One pinion is to serve three places in a robot arm, 4,500 a year. It has 24 teeth of module 1 and meets wheels 10 mm wide.

Every shaft has a seat 9 mm across and 20 mm long beyond a 12 mm shoulder. A key 3 mm wide lies 3 to 17 mm from that shoulder. Measured from the shoulder:

- On two motors the wheel lies at 10 to 20 mm. The shaft is 8.98 mm, with an M3 thread in its end. The pinion goes in with the motor, through a 28 mm bore.
- On an intermediate shaft the wheel lies at 1 to 11 mm. The seat is 9.02 mm and has no thread. The room is 30 mm across up to 15 mm, then 18 mm across up to 23 mm.

The worst torque is 6 N m, on the intermediate shaft. Speed reaches 5,000 rpm. The gears run in grease or oil.

The wheel sits far from the shoulder in one use and close to it in the other, so the pinion is made to be turned round. It is 21 mm long, with 12 mm of teeth at one end and a 15 mm hub at the other. Hub first on a motor, the teeth cover 9 to 21 mm. Teeth first on the intermediate shaft, they cover 0 to 12 mm, and the hub fits the 18 mm bore.

Bore and keyway run right through, which lets it go on either way and lets the keyway be broached. On a motor it stands 1 mm past the shaft's end, so an end washer clamps the pinion and not the shaft.

The 26 mm tips pass the 28 mm bore. At 6 N m the tooth force is 500 N, about 150 MPa at the root over 10 mm, so the teeth are hobbed in 16MnCr5 and case-hardened. The bore is ground afterwards, since it must slip on one shaft and press on another.

CAD program (build123d, mm):

```python
"""Motor pinion, as it sits on a motor: z = 0 is the motor's face, and the shaft's shoulder lies at z = 4."""

from math import acos, cos, degrees, pi, radians, sin, tan
from typing import NamedTuple
from build123d import *

BACKLASH = 0.06
KEYS = {9: (3, 1.4), 10: (3, 1.4), 15: (5, 2.3), 19: (6, 2.8), 24: (8, 3.3)}  # bore: width, depth in the hub
CHIP_ROOM, CHIP_LAND = 4, 3  # the groove that a blind keyway runs out into, and the plain bore beyond it


class Wheel(NamedTuple):
    module: float
    teeth: int
    z0: float
    z1: float
    bore: float = 0


MOTOR_PINION = Wheel(1, 24, 13, 25, 9)


class Motor(NamedTuple):
    """A flange servo motor: its face on z = 0, the shaft along +Z, the sockets toward +X."""
    square: float
    length: float
    flange: float
    spigot: float
    circle: float
    screw: int
    shaft: float
    reach: float
    cap: float  # across the pulse coder
    cap_length: float
    rotor: float
    end_screw: int
    shoulder: float = 0  # where a small motor's shaft steps down from its journal

    large = property(lambda s: s.square > 100)
    journal = property(lambda s: s.shaft + 3 * bool(s.shoulder))

    def spots(self, u=0, v=0):
        return [(u + a, v + b) for a, b in circle_of(self.circle, 4, 45)]


WRIST_MOTOR = Motor(60, 100, 8, 50, 70, 5, 9, 24, 44, 28, 32, 3, 4)  # its shaft end is IEC 60072 9 x 20
CUT = Mode.SUBTRACT


def polar(r, angle):
    return r * cos(radians(angle)), r * sin(radians(angle))


def circle_of(d, count, start=0):
    return [polar(d / 2, start + 360 * k / count) for k in range(count)]


def rect(u0, u1, v0, v1):
    return [(u0, v0), (u1, v0), (u1, v1), (u0, v1)]


def stepped(outside, inside=None, edge=0.5):
    """A turned profile from its steps (z, diameter, z, diameter, ..., z), with a chamfer on each square outer edge."""
    def corners(steps):
        return [(d, z) for k, d in enumerate(steps) if k % 2 for z in (steps[k - 1], steps[k + 1])]
    return chamfered(corners(outside) + corners(inside or (outside[0], 0, outside[-1]))[::-1], edge)


def chip_room(bore, floor):
    """The groove near the floor of a blind keyed bore: its diameter, from, to."""
    return bore + 2 * KEYS[bore][1] + 1.4, floor - CHIP_LAND - CHIP_ROOM, floor - CHIP_LAND


def chamfered(profile, edge=0.5):
    result = []
    for k, (d, z) in enumerate(profile):
        a, b = (Vector((p[0] - d) / 2, p[1] - z) for p in (profile[k - 1], profile[(k + 1) % len(profile)]))
        size = min(edge, 0.4 * a.length, 0.4 * b.length)
        if d and abs(a.dot(b)) < 1e-9 and a.cross(b).Z < 0 and size > 0.25:
            result += [(round(d + 2 * size * v.X / v.length, 3), round(z + size * v.Y / v.length, 3)) for v in (a, b)]
        else:
            result.append((d, z))
    return result


def outline(plane, points, r=0):
    """A face from its corners, each rounded by r or by a radius of its own."""
    corners, stretches = [Vector(*p[:2]) for p in points], []
    for k, p in enumerate(corners):
        radius = points[k][2] if len(points[k]) > 2 else r
        a, b = (corners[k - 1] - p).normalized(), (corners[(k + 1) % len(corners)] - p).normalized()
        half = radians(a.get_angle(b)) / 2
        run = radius / tan(half)
        stretches.append([p + a * run, p + (a + b).normalized() * radius * (1 / sin(half) - 1), p + b * run] if radius else [p])
    edges = []
    for k, stretch in enumerate(stretches):
        if len(stretch) > 1:
            edges.append(Edge.make_three_point_arc(*stretch))
        onward = stretches[(k + 1) % len(stretches)][0]
        if (onward - stretch[-1]).length > 1e-6:
            edges.append(Edge.make_line(stretch[-1], onward))
    return plane * Face(Wire(edges))


def prism(plane, points, length, r=0, mode=Mode.ADD):
    extrude(outline(plane, points, r), length, dir=plane.z_dir, mode=mode)


def turned(profile, plane=Plane.XY, mode=Mode.ADD, r=0):
    """Revolves (diameter, height) corners about the plane's normal."""
    side = Plane(plane.origin, x_dir=plane.x_dir, z_dir=-plane.y_dir)
    revolve(outline(side, [(p[0] / 2, *p[1:]) for p in profile], r), Axis(plane.origin, plane.z_dir), mode=mode)


def rounds(plane, d, z0, z1, spots=((0, 0),), mode=Mode.ADD):
    with Locations(*[plane.location * Pos(u, v, (z0 + z1) / 2) for u, v in spots]):
        Cylinder(d / 2, abs(z1 - z0), mode=mode)


def machine(features):
    for feature in features.values():
        feature.cut()


def keyway(bore, z0, z1):
    """The DIN 6885 keyway of a hub, toward +X."""
    width, depth = KEYS[bore]
    prism(Plane.XY.offset(z0), rect(0, bore / 2 + depth, -width / 2, width / 2), z1 - z0, mode=CUT)


def involute(base, r):
    """How far a 20 degree involute has turned at r since its pitch circle, in radians."""
    angle = acos(min(1, base / r))
    return tan(angle) - angle - tan(radians(20)) + radians(20)


def spur_teeth(module, teeth, z0, z1):
    """A 20 degree involute wheel with a tooth on +X."""
    pitch = module * teeth / 2
    base, tip, root = pitch * cos(radians(20)), pitch + module, pitch - 1.25 * module

    def half(r):
        return degrees((pi * module / 2 - BACKLASH) / (2 * pitch) - involute(base, r))

    low, edges = max(base, root), []
    for k in range(teeth):
        at, step = 360 * k / teeth, 360 / teeth
        for side in (-1, 1):
            edges.append(Edge.make_three_point_arc(*[polar(r, at + side * half(r)) for r in (low, pitch, tip)]))
            if root < low:
                edges.append(Edge.make_line(polar(root, at + side * half(low)), polar(low, at + side * half(low))))
        edges.append(Edge.make_line(polar(tip, at - half(tip)), polar(tip, at + half(tip))))
        edges.append(Edge.make_line(polar(root, at + half(low)), polar(root, at + step - half(low))))
    extrude(Pos(Z=z0) * Face(Wire(edges)), z1 - z0, dir=(0, 0, 1))


MOTOR_PINION_HUB = stepped((WRIST_MOTOR.shoulder, 15, MOTOR_PINION.z1), (WRIST_MOTOR.shoulder, MOTOR_PINION.bore, MOTOR_PINION.z1), 0.3)
wheel = MOTOR_PINION
hub = MOTOR_PINION_HUB
floor = 0
features = None

start, end = min(z for _, z in hub), max(z for _, z in hub)
with BuildPart() as piece:
    spur_teeth(*wheel[:4])
    turned(hub)
    bore = hub[next(k for k, p in enumerate(hub) if p[1] == end) + 1:]
    turned([(0, bore[0][1]), *bore, (0, bore[-1][1])], mode=CUT)
    if floor:
        rounds(Plane.XY, *chip_room(wheel.bore, floor), mode=CUT)
    if wheel.bore:
        keyway(wheel.bore, start, floor - CHIP_LAND if floor else end)
    machine(features or {})

result = piece.part
```
